A glue valve has to hang well below the carriage that lifts it; this part makes the connection. Measure down from the upper pair of carriage screws, and sideways from the centre line.

It lies on the front of the carriage plate, whose lower edge is at 27. M4 screws at ±5.5, at 0 and 21, pass through both into threads behind. Two 3 mm dowels stand out at ±12.5, at 21.

The valve's bracket is 3 mm steel and lies against the front. Its two M4 screws are at ±10.5, at 95.5, and are loosened to set the needle's angle.

A cartridge holder stands in front, and its seat comes within 7 mm of the plate's front face.

The valve weighs 2 N. If it catches on the way up, 210 N pull down 20.5 ahead of the plate's front face. 200 a year.

The holder leaves 7 mm, so a flat bar 6 thick fits with 1 mm to spare. It is 32 wide and 114 long, milled from 6061-T6 flat bar.

Stress is highest where screws and dowels stand in one row. There the holes leave 7.3 mm of the front face, and taking that width right through the bar gives 210 × 17.5 / (7.3 × 6² / 6) = 84 MPa. That is well below the alloy's yield, and the plate behind helps as well.

The four carriage screws are countersunk, so that nothing stands out towards the holder. The bracket's two holes are tapped M4 right through, so the needle's angle can be set from the front with one key.

One dowel enters a reamed 3.02 hole. The other enters a slot 3.8 long, which forgives a small error in their spacing.

The model, in CadQuery:

```python
"""Drop bar. y runs up, with the upper pair of carriage screws at y = 2; z runs forward from the plate's front face."""

import cadquery as cq

CLEAR = {3: 3.4, 4: 4.5, 5: 5.5, 6: 6.6}  # ISO 273 clearance holes
FLAT_HEAD = 2.24  # an ISO 10642 head, in diameters
DOWEL_FIT = 3.02
DOWEL_SLOT, DOWEL_LEAD = 3.8, 0.3  # the second dowel of a pair slides into a slot, which takes up 0.39 of error in their pitch; the holes' lead-in
YOKE_Z = 2
YOKE_HOLES = (-5.5, 5.5)
BAR_W, BAR_T, BAR_Z, BAR_SCREW_Z = 32, 6, (-103, 11), -19
BAR_HOLES = [(x, z) for z in (YOKE_Z, BAR_SCREW_Z) for x in YOKE_HOLES]
BAR_DOWELS = [(x, BAR_SCREW_Z) for x in (-12.5, 12.5)]
BRACKET_SCREWS = [(-10.5, -93.5), (10.5, -93.5)]


def is_dowel_edge(edge):
    at = edge.Center()
    return abs(at.x) > 10 and abs(at.y - BAR_SCREW_Z) < DOWEL_SLOT


bar = (
    cq.Workplane("XY")
    .center(0, sum(BAR_Z) / 2)
    .box(BAR_W, BAR_Z[1] - BAR_Z[0], BAR_T, centered=(True, True, False))
    .edges("|Z")
    .fillet(2)
    .faces(">Z")
    .workplane(origin=(0, 0, BAR_T))
    .pushPoints(BAR_HOLES)
    .cskHole(CLEAR[4], FLAT_HEAD * 4, 90)
    .pushPoints(BAR_DOWELS[:1])
    .hole(DOWEL_FIT)
    .pushPoints(BAR_DOWELS[1:])
    .slot2D(DOWEL_SLOT, DOWEL_FIT)
    .cutThruAll()
    .pushPoints(BRACKET_SCREWS)
    .hole(4)
)

# the lead-in of the dowels' hole and slot
bar = bar.faces("<Z").edges().filter(is_dowel_edge).chamfer(DOWEL_LEAD)

result = bar
```
